- The button a player's finger presses on an accordion; the same piece also serves the air valve. 32 in each instrument, 64,000 a year.
- Datum: the centre of a 12 mm hole in a fingerboard face 4 mm thick, and that face's outer surface.
- It is glued to a flat lever stem, 1.5 x 3.5 mm, whose tip stands 3 mm outside the face.
- Depending on the row, the stem lies on the centre line or 3.08 mm to either side of it, across its thin direction. Across its width it sits 0.2 mm off the hole's centre, toward the lever's pivot, because the button moves away from the pivot as it swings.
- The button travels 4.5 mm inward and tilts up to about 4 degrees, without touching the hole.
- On the air valve it works in an 18 x 13 mm slot in a cover 4 mm thick, on a stem on the button's centre line, whose tip also stands 3 mm outside. There it swings 7 degrees, about 5 mm inward, round a pivot 40 mm to the side and 36 mm in from the cover's outer surface. The slot's length runs along the swing, and at rest the stem stands 2.5 mm off the slot's middle, toward the pivot.
- It must still stand at least 2 mm proud when pressed.
- Finger force is under 2 N in play, with blows of 20 N.
- Sweaty fingers; smooth to the touch.
- One tool for all positions.

At 64,000 a year this is an injection moulding, and acrylic gives a hard, smooth surface. The three stem positions would suggest three buttons. Instead I mould three parallel slots into the hidden end, and each lever takes the one in line with it. The slots also core out the thick middle.

Each slot is 1.8 x 3.8 mm, which leaves 0.15 mm of glue round the stem at the mouth, and 8 mm deep for a long grip. The walls between slots are 1.3 mm, and about 1.1 mm remains outside the outer ones.

The body is 11 mm across and 12.5 mm long. That leaves 1 mm in all across the hole for the tilt. With the stem at the slot's floor the button stands 7.5 mm out, and 3 mm when pressed. The air valve sets the length: its 7 degree swing takes the crown 5.1 mm in. A 12 mm body would stand 7 mm out and keep only 1.9 mm, 0.1 mm short of the 2 mm asked; this one keeps 2.4 mm. The crown is slightly domed with a 1 mm rounded edge. Half a degree of draft lets it leave the mould, and the gate sits on the hidden end.

The model, in CadQuery:

```python
"""Treble button. Three slots core it out; the stem takes the one in line with its lever."""

from math import atan, cos, radians, sin, tan
import cadquery as cq

BUTTON_D = 11
PITCH = 18.5
BUTTON_L = 12.5  # keeps the crown over 2 mm proud on the air valve, which takes it in deepest
STEM_DEPTH = 8
DRAFT = 0.5
LEVER_T = 1.5
STEM_W = 3.5
ROW_SHIFT = (PITCH / 6, 0, -PITCH / 6)  # lever beside its button, so that all 31 are evenly spaced


def button_body(length):
    """The hidden end lies on z = 0, the crown is slightly domed."""
    rim = (BUTTON_D / 2 - length * tan(radians(DRAFT)), length - 0.8)
    rise = length - rim[1]
    crown_r = (rim[0] ** 2 + rise**2) / (2 * rise)
    half_angle = atan(rise / rim[0])
    crown_mid = (crown_r * sin(half_angle), length - crown_r * (1 - cos(half_angle)))
    return (
        cq.Workplane("XZ")
        .lineTo(BUTTON_D / 2, 0)
        .lineTo(*rim)
        .threePointArc(crown_mid, (0, length))
        .close()
        .revolve(360, (0, 0, 0), (0, 1, 0))
        .edges(cq.selectors.NearestToPointSelector((0, 0, rim[1])))
        .fillet(1)
    )


slots = (
    cq.Workplane("XY")
    .pushPoints([(x, 0) for x in ROW_SHIFT])
    .rect(LEVER_T + 0.3, STEM_W + 0.3)
    .extrude(STEM_DEPTH, taper=DRAFT)
)

result = button_body(BUTTON_L).cut(slots)
```
